The lower cabinet of a 170 kg machine has a rail along each side at the bottom and another at the top, all four alike, which makes 240 a year. Each fits between two 45 mm square posts whose faces are 610 mm apart. From each post an M8 screw stands out 20.5 mm on the rail's axis. Distances count from the front end. The upper rails carry a steel table with M5 screws at 75, 355 and 555 mm. The lower ones take a castor plate's M5 screw from below, 65 mm from each end. A backplate for the electrics is screwed to the inner faces at 276 mm. As the worst load, take half the machine at mid-length, 830 N.

One rail has to serve in four places, with screws from above, below and inside. T-slot profile does that without a single cross hole, because the nuts sit in the slots wherever they are needed. I take 45 mm profile in 6063-T6, flush with the posts, sawn to 610 mm and anodised.

The profile's 6.8 mm core is tapped M8 at both ends, 24 mm deep, so the posts' screws at 20.5 mm don't bottom. Left, right, upper and lower rails stay interchangeable.

As a beam resting on its ends, the rail sees 830 x 610 / 4 = 127 N m. With a section modulus of about 8,000 mm³ that gives 16 MPa, which is low for this alloy.

The model, in CadQuery:

```python
"""Base side rail, drawn standing up: its front end lies on z = 0, and its length runs along z."""

import cadquery as cq


def size(span):
    return span[1] - span[0]


DEPTH = 700
BASE = 45
SLOT, LIP, SLOT_DEEP, SLOT_WIDE, CORE = 8.2, 4.5, 12.2, 20, 6.8  # T-slot 8, core for M8
BAY_Y = (BASE, DEPTH - BASE)


def symmetric(points):
    """The right half of an outline, and its mirror image."""
    return points + [(-x, y) for x, y in reversed(points)]


def slot_section(width):
    face, floor = width / 2, SLOT_WIDE / 2 - 4.7
    return symmetric([(SLOT / 2, face + 1), (SLOT / 2, face - LIP), (SLOT_WIDE / 2, face - LIP), (SLOT_WIDE / 2, face - 7), (floor, face - SLOT_DEEP)])


width = BASE
length = size(BAY_Y)
thread = 24

bar = cq.Workplane("XY").rect(width, width).extrude(length).edges("|Z").fillet(3)

slot = cq.Workplane("XY").polyline(slot_section(width)).close().extrude(length)
for angle in (0, 90, 180, 270):
    bar = bar.cut(slot.rotate((0, 0, 0), (0, 0, 1), angle))

pockets = (
    cq.Workplane("XY")
    .rarray(width / 2 + 11, width / 2 + 11, 2, 2)
    .rect(width / 2 - 15, width / 2 - 15)
    .extrude(length)
)
core = cq.Workplane("XY").circle(CORE / 2).extrude(length)
bar = bar.cut(pockets).cut(core)

# tapped ends
for z in (0, length - thread):
    bar = bar.cut(cq.Workplane("XY", origin=(0, 0, z)).circle(8 / 2).extrude(thread))

result = bar
```
